First link of a toy shark's loose tail, between the head and the second link. Datum: the front hinge axis, upright, with x aft and z from the tail's centre line, in mm.

- Head: 4.6 mm holes on the axis, in flats at z 21.4 and about -24.2. The link goes on from behind by hand press, without loose hardware. Swing 24° each way.
- Second link: its 4.2 mm pegs turn on an axis at x 38 and stand 1.3 mm into this piece from flats at about z 17.9 and -19. Swing 21° each way, with a stop for its front edge.
- Outside: fair from about 49 wide x 50 high at the front axis to 36 x 43 at the rear one.
- Load: 20 N sideways on the tail fin, 178 mm behind the front axis. At the stop this puts about 80 N on each front pivot.
- A 12 mm thick foam float is glued inside, and water must flow through.
- Pool water. 100,000 a year.

With no loose hardware allowed, the ring itself has to be the spring. I mould it in ABS as an open tube with a 1.6 mm wall, which goes slightly oval as its pegs pass into the head.

Two tongues, 5.8 mm wide and 2.8 mm thick, reach forward above and below. Each carries a 4.2 mm peg that stands 1.5 mm into its hole, with 0.4 mm of play on diameter. The peg's front is ramped at 33° to lead it in. 80 N acting about 0.95 mm from the peg's root gives 76 N mm, or about 10 MPa, which ABS carries.

At the rear, 4.6 mm holes take the next link's pegs, behind lips ramped in the same way. Gussets inside the flanks stop that link at 21°.

The front and rear edges are wavy, cut back so that the links can swing. Inner ribs grow toward the rear, so the core draws forward. The pegs and holes lie across that draw, so the mould has two slides.

CAD program (CadQuery, mm):

```python
"""Ring 1."""

import math
import cadquery as cq

THIN = 1.2
DRAFT, CORE_DRAFT = 1.0, 0.6
LEAD_IN = 0.3
FIT = 0.1
SIDES = (1, -1)
TIP_T = 2.4
HEAD = (
    (0, 3, -9, -12, 2.4, 2.2, 0),
    (0.4, 8, -7.5, -12.7, 2.6, 2.1, 0),
    (1.5, 13, -5.9, -13.5, 2.8, 2.0, 0),
    (4, 18.5, -4.1, -15, 2.9, 2.0, 0),
    (8, 22.5, -2.2, -17, 3.0, 2.0, 0),
    (14, 24.8, 0.2, -19.8, 3.0, 2.0, 0),
    (24, 25.6, 4, -24, 2.9, 2.0, 0),
    (36, 26, 8.5, -28.5, 2.8, 2.15, 0),
    (50, 27, 13.7, -30.8, 2.6, 2.45, 0),
    (70, 29.2, 20.3, -30.8, 2.4, 2.6, 0.1),
    (92, 30.4, 25.3, -30.8, 2.2, 2.7, 0.4),
    (115, 29, 26.6, -30.5, 2.1, 2.9, 0.7),
    (135, 26.2, 26.4, -29, 2.05, 3.0, 0.8),
    (158, 22.8, 25.6, -26.2, 2.05, 2.8, 0.8),
)
ARCH_STEPS = 28
RING_RIDGES = (10,)
TAIL = (
    (135, 25.8, 23.6, -29, 2.0, 3.2, 0.6), (149, 24.4, 23.2, -27.2, 2.0, 3.2, 0.6), (170, 21.4, 22.3, -24.6, 2.0, 3.2, 0.5),
    (187, 18.2, 21, -21.8, 2.1, 3.0, 0.2), (209, 14.2, 16.5, -17.2, 2.2, 2.9, 0), (232, 11, 12.9, -13.6, 2.3, 2.8, 0),
    (261, 7.8, 9.2, -9.9, 2.5, 2.8, 0), (276, 6.6, 7.7, -8.3, 2.7, 2.9, 0), (292, 5.6, 6.7, -7, 3.0, 3.0, 0), (302, 5, 6.1, -6.3, 3.0, 3.0, 0),
)
RING_WALLS = (1.6, 1.6, 1.5, 1.4, 1.3, 1.3)
HINGE_X = (149, 187, 209, 232, 261, 276, 292)
SWING = (24, 21, 20, 20, 20, 20, 25)  # to each side
EDGES = ((5.5, -14, 4.5, 9, 7, 3.4), (5, -6.5, 3.4, 6.5, 2.8, 3.2), (6, -3, 3.8, 5, 1.6, 1.8), (5, -2.2, 2.8, 3.9, 1.7, 1.8),
         (4.2, -2.8, 2.2, 2.7, 1.3, 1.3), (3.8, -0.8, 2, 2.3, 1.3, 1.3), (3.4, 2.7, 1.3, 2, 1.3, 1.3))
CRESTS = (1, 0.95, 1, 1, 1, 0.84, 1)  # the waves are full at this share of the height, which leaves a lip behind each hole
KEEL_CRESTS, CREST_LEAD = (0.92, 0.92, 0.92, 0.92, 0.92, 0.77, 0.92), 0.03  # the same underneath, and a little sooner behind the gap
PEG_D = (4.2, 4.2, 4.2, 4.0, 2.0, 2.0, 2.0)
PEG_GRIP, PEG_RAMP = (1.5, 1.3, 1.2, 1.0), 0.45  # depth in the hole, and how much of it is ramped at the front
LIP_LAND, RAMP_ANGLE = 0.9, 33  # the rest of the lead-in is on the lip behind the hole
PEG_PLAY, END_PLAY, RUBBING = 0.4, 0.2, 0.03
TONGUE_T = (2.8, 2.6, 2.5, 2.5, 1.6, 1.6)
TONGUE_RIM = (0.8, 0.7, 0.7, 0.6, 1.4, 1.4, 1.1)
STOP_T, STOP_RIBS = 2, (2.6, 1, 0.8, 0.8)  # how far they stand in from the flanks of rings 1 to 4
ARM_SEAT = 21.4
RING_LENGTH = HINGE_X[1] - HINGE_X[0]


def tan(degrees):
    return math.tan(math.radians(degrees))


def running(steps):
    """The running total of the steps, from 0."""
    run = [0]
    for step in steps:
        run.append(run[-1] + step)
    return run


def passed(run, s):
    """How many entries of a running total are reached at s."""
    return sum(r <= s for r in run)


def even(rows, count):
    """Rows at even steps, on smooth curves that pass through the given ones and never overshoot them."""
    steps = [math.hypot(b[0] - a[0], max(abs(v - u) for u, v in zip(a[1:4], b[1:4]))) for a, b in zip(rows, rows[1:])]
    rates = [[(v - u) / h for u, v in zip(a, b)] for a, b, h in zip(rows, rows[1:], steps)]
    slopes = [rates[0], *([2 * p * q / (p + q) if p * q > 0 else 0 for p, q in zip(a, b)] for a, b in zip(rates, rates[1:])), rates[-1]]
    run, out = running(steps), []
    for i in range(count):
        s = run[-1] * i / (count - 1)
        k = min(passed(run, s), len(steps)) - 1
        h, t = steps[k], (s - run[k]) / steps[k]
        out.append(tuple((1 + 2 * t) * (1 - t) ** 2 * a + t * (1 - t) ** 2 * h * p + t * t * (3 - 2 * t) * b + t * t * (t - 1) * h * q
                         for a, b, p, q in zip(rows[k], rows[k + 1], slopes[k], slopes[k + 1])))
    return tuple(out)


HEAD_FINE, TAIL_FINE = even(HEAD, 400), even(TAIL, 400)


def row_at(fine, x):
    """The sizes of a lofted body at x."""
    k = min(max(sum(row[0] < x for row in fine), 1), len(fine) - 1)
    a, b = fine[k - 1], fine[k]
    t = min(max((x - a[0]) / (b[0] - a[0]), 0), 1)
    return tuple(u + t * (v - u) for u, v in zip(a, b))


def inset(fine, wall, ways, stations):
    """The rows of the room inside a body: each size moves in by the wall, measured square to the surface."""
    ball = [(wall * math.sin(k * math.pi / 24), wall * math.cos(k * math.pi / 24)) for k in range(-12, 13)]
    out = []
    for x in stations:
        row = list(row_at(fine, x))
        for i, way in enumerate(ways, 1):
            row[i] = way * min(way * row_at(fine, x + along)[i] - across for along, across in ball)
        out.append((x, *row[1:]))
    return tuple(out)


def arch(centre, across, up, power, ridges=(), ridge=0, steps=ARCH_STEPS):
    """Half an outline, from centre + across over centre + up to centre - across. Power 2 is an ellipse; it leans in for draft."""
    centre, across, up = cq.Vector(centre), cq.Vector(across), cq.Vector(up)
    half, high = across.Length, up.Length
    lean = min(tan(2 * DRAFT) * high, half / 2)
    fine = []
    for k in range(401):
        c, rise = math.cos(k * math.pi / 400), math.sin(k * math.pi / 400) ** (2 / power) if 0 < k < 400 else 0
        side = math.copysign(abs(c) ** (2 / power), c)
        fine.append(complex((half - lean * rise) * side, high * rise))
    run = running(abs(b - a) for a, b in zip(fine, fine[1:]))
    points = []
    for k in range(steps + 1):
        i = min(passed(run, run[-1] * k / steps), 400) - 1
        way = (fine[i + 1] - fine[i]) / abs(fine[i + 1] - fine[i])
        p = fine[i] + way * (run[-1] * k / steps - run[i]) - 1j * way * ridge * (min(k, steps - k) in ridges)
        points.append(centre + across * (p.real / half) + up * (p.imag / high))
    ends = [(up * way - across * (lean / half)).normalized() * (run[-1] / steps) for way in (1, -1)]
    return cq.Edge.makeSpline(points, tangents=ends, parameters=list(range(steps + 1)), scale=False)


def tail_body(wall=0):
    """The length of the tail that the ring is cut from; with a wall, the room inside it."""
    start, end = HINGE_X[0] + EDGES[0][1] - wall, HINGE_X[1] + EDGES[1][0] + 1 + wall
    stations = [start + (end - start) * k / 5 for k in range(6)]
    sections = []
    for x, half, top, bottom, above, below, ridge in inset(TAIL_FINE, wall, (1, 1, -1), stations):
        centre = (x - HINGE_X[0], 0, 0)
        sections.append(cq.Wire.assembleEdges([arch(centre, (0, half, 0), (0, 0, top), above, RING_RIDGES, ridge),
                                               arch(centre, (0, -half, 0), (0, 0, bottom), below)]))
    return cq.Workplane(obj=cq.Solid.makeLoft(sections))


def edge_x(hinge, z, behind=False):
    """How far aft of a hinge the piece ahead ends at height z, or the piece behind begins."""
    back, flank, back_gap, flank_gap, *points = EDGES[hinge]
    if behind:
        back, flank = back + back_gap, flank + flank_gap
    top, bottom = row_at(TAIL_FINE, HINGE_X[hinge] + back)[2:4]
    rise = z / (top if z > 0 else bottom)
    crest, power = (CRESTS[hinge], points[behind]) if z > 0 else (KEEL_CRESTS[hinge] - CREST_LEAD * behind, points[1] + 1.1)
    t = min(rise / crest, 1) ** power
    return flank + (back - flank) * (0.15 * rise + 0.85 * t * t * (3 - 2 * t))


def edge_points(hinge, behind=False):
    """Points (x, z) of a wavy edge, from below."""
    high = 0.5 - row_at(TAIL_FINE, HINGE_X[hinge])[3]
    return [(edge_x(hinge, high * k / 18, behind), high * k / 18) for k in range(-18, 19)]


def past_edge(hinge, behind=False):
    """All that lies aft of the edge of the piece ahead of a hinge, or forward of the edge of the piece behind it."""
    points, far = edge_points(hinge, behind), -80 if behind else 80
    return (
        cq.Workplane("XZ")
        .spline(points)
        .lineTo(points[-1][0], 80)
        .lineTo(far, 80)
        .lineTo(far, -80)
        .lineTo(points[0][0], -80)
        .close()
        .extrude(80, both=True)
    )


def taper(x, y, z0, z1, d, draft=CORE_DRAFT):
    """An upright cored hole, d across at z0, that widens by its draft toward z1."""
    high = abs(z1 - z0)
    return cq.Workplane(obj=cq.Solid.makeCone(d / 2, d / 2 + high * tan(draft), high, cq.Vector(x, y, z0), cq.Vector(0, 0, (z1 - z0) / high)))


def turned(profile):
    """A body of revolution about z from points (radius, z)."""
    return cq.Workplane("XZ").polyline(profile).close().revolve(360, (0, 0, 0), (0, 1, 0))


def end_play(side):
    """The tail's weight lies on the lower tongues; the upper ones have play."""
    return RUBBING if side < 0 else END_PLAY


def seat(hinge, side):
    """How far from the centre line the face lies that a hinge's upper (1) or lower (-1) tongue runs on."""
    x = HINGE_X[hinge] + EDGES[hinge][0]
    if hinge == 0:
        return ARM_SEAT if side > 0 else -row_at(HEAD_FINE, x)[3] - TIP_T
    _, half, top, bottom, above, below, _ = row_at(TAIL_FINE, x)
    high, power, wall = *((top, above) if side > 0 else (-bottom, below)), RING_WALLS[hinge - 1]
    swept = tongue_width(hinge) / 2 + EDGES[hinge][0] * tan(SWING[hinge])
    under_wall = (high - wall) * (1 - (swept / (half - wall)) ** power) ** (1 / power) + end_play(side) + 0.18
    under_rib = seat(hinge - 1, side) - end_play(side) - TONGUE_T[hinge - 1] - (x - HINGE_X[hinge - 1]) * tan(CORE_DRAFT)
    return min(under_wall - 2 * FIT, under_rib - FIT / 2, high - wall - 2 * FIT)


def rib(start, end, width, level, side, thick=10):
    """A rib along a ring's crown or keel. Its inner face is at level where x is 0; it grows aft, so that the core draws forward."""
    def across(x):
        grown = x * tan(CORE_DRAFT)
        half, inner, outer = width / 2 + grown, side * (level - grown), side * (level + thick - grown)
        corners = [(-half, inner), (half, inner), (half, outer), (-half, outer)]
        return cq.Wire.makePolygon([cq.Vector(x, y, z) for y, z in corners], close=True)
    return cq.Workplane(obj=cq.Solid.makeLoft([across(start), across(end)], True))


def tongue_width(hinge):
    return PEG_D[hinge] + 2 * TONGUE_RIM[hinge]


def tongue_level(hinge, side):
    return seat(hinge, side) - end_play(side) - TONGUE_T[hinge]


def tongue(hinge, side):
    """A tongue with its peg: both rings go oval as that snaps in."""
    width, level, face = tongue_width(hinge), tongue_level(hinge, side), seat(hinge, side) - end_play(side)
    nose = (
        cq.Workplane()
        .center(-width, 0)
        .rect(2 * width, 2 * width)
        .extrude(40, both=True)
        .cut(cq.Workplane().circle(width / 2).extrude(40, both=True))
    )
    body = rib(-width, EDGES[hinge][0] + EDGES[hinge][2] + 1, width, level, side, TONGUE_T[hinge]).cut(nose)
    radius, root, top = PEG_D[hinge] / 2, face - TONGUE_T[hinge] / 2, seat(hinge, side) + PEG_GRIP[hinge]
    peg = turned([(0, side * root), (radius, side * root), (radius, side * (top - FIT)), (radius - FIT, side * top), (0, side * top)])
    ramp = cq.Plane(origin=(-radius, 0, side * (top - PEG_RAMP)), xDir=(0, 1, 0), normal=(-tan(RAMP_ANGLE), 0, side))
    return body.union(peg.cut(cq.Workplane(ramp).rect(20, 20).extrude(10)))


def lip_ramp(hinge, side, depth=1):
    """What is cut from the lip behind a peg's hole, to lead the peg in."""
    start, face, run = (PEG_D[hinge] + PEG_PLAY) / 2 + LIP_LAND, seat(hinge, side), EDGES[hinge][0] - 2
    return (
        cq.Workplane("XZ")
        .polyline([(start, side * (face - depth)), (start, side * face), (start + run, side * (face + run * tan(RAMP_ANGLE))),
                   (start + run, side * (face - depth))])
        .close()
        .extrude(tongue_width(hinge) / 2 + THIN, both=True)
    )


def thrust_pad(hinge, side):
    """The flat round a peg's hole, inside the piece ahead."""
    return rib(-tongue_width(hinge) / 2 - THIN, EDGES[hinge][0] + 4, tongue_width(hinge) + THIN, seat(hinge, side), side)


def stop_rib(side):
    """A gusset inside the ring's flank, which rises toward its rear edge."""
    end = RING_LENGTH + EDGES[1][1] + 1

    def across(x, high):
        inner = row_at(TAIL_FINE, HINGE_X[0] + x)[1] - RING_WALLS[0] - high
        half = STOP_T / 2 + (x - end) * tan(DRAFT)
        corners = [(inner, -half), (inner, half), (inner + 8, half), (inner + 8, -half)]
        return cq.Wire.makePolygon([cq.Vector(x, side * y, z) for y, z in corners], close=True)
    return cq.Workplane(obj=cq.Solid.makeLoft([across(end - 4 * STOP_RIBS[0] - 2, -LEAD_IN), across(end, STOP_RIBS[0] + LEAD_IN)], True))


def ring_room(wall):
    room = tail_body(wall)
    for side in SIDES:
        room = (
            room.cut(stop_rib(side))
            .cut(rib(-20, RING_LENGTH + 12, tongue_width(0), tongue_level(0, side), side))
            .cut(thrust_pad(1, side).translate((RING_LENGTH, 0, 0)))
        )
    return room


def ring_hole(side):
    """The hole for the next piece's peg."""
    return taper(RING_LENGTH, 0, side * (seat(1, side) - 0.5), side * (seat(1, side) + 5), PEG_D[1] + PEG_PLAY)


def make_ring():
    piece = (
        tail_body()
        .cut(ring_room(RING_WALLS[0]))
        .cut(past_edge(0, True))
        .cut(past_edge(1).translate((RING_LENGTH, 0, 0)))
    )
    for side in SIDES:
        piece = piece.cut(lip_ramp(1, side).translate((RING_LENGTH, 0, 0)))
    for side in SIDES:
        piece = piece.cut(ring_hole(side))
    for side in SIDES:
        piece = piece.union(tongue(0, side))
    return piece


result = make_ring()
```
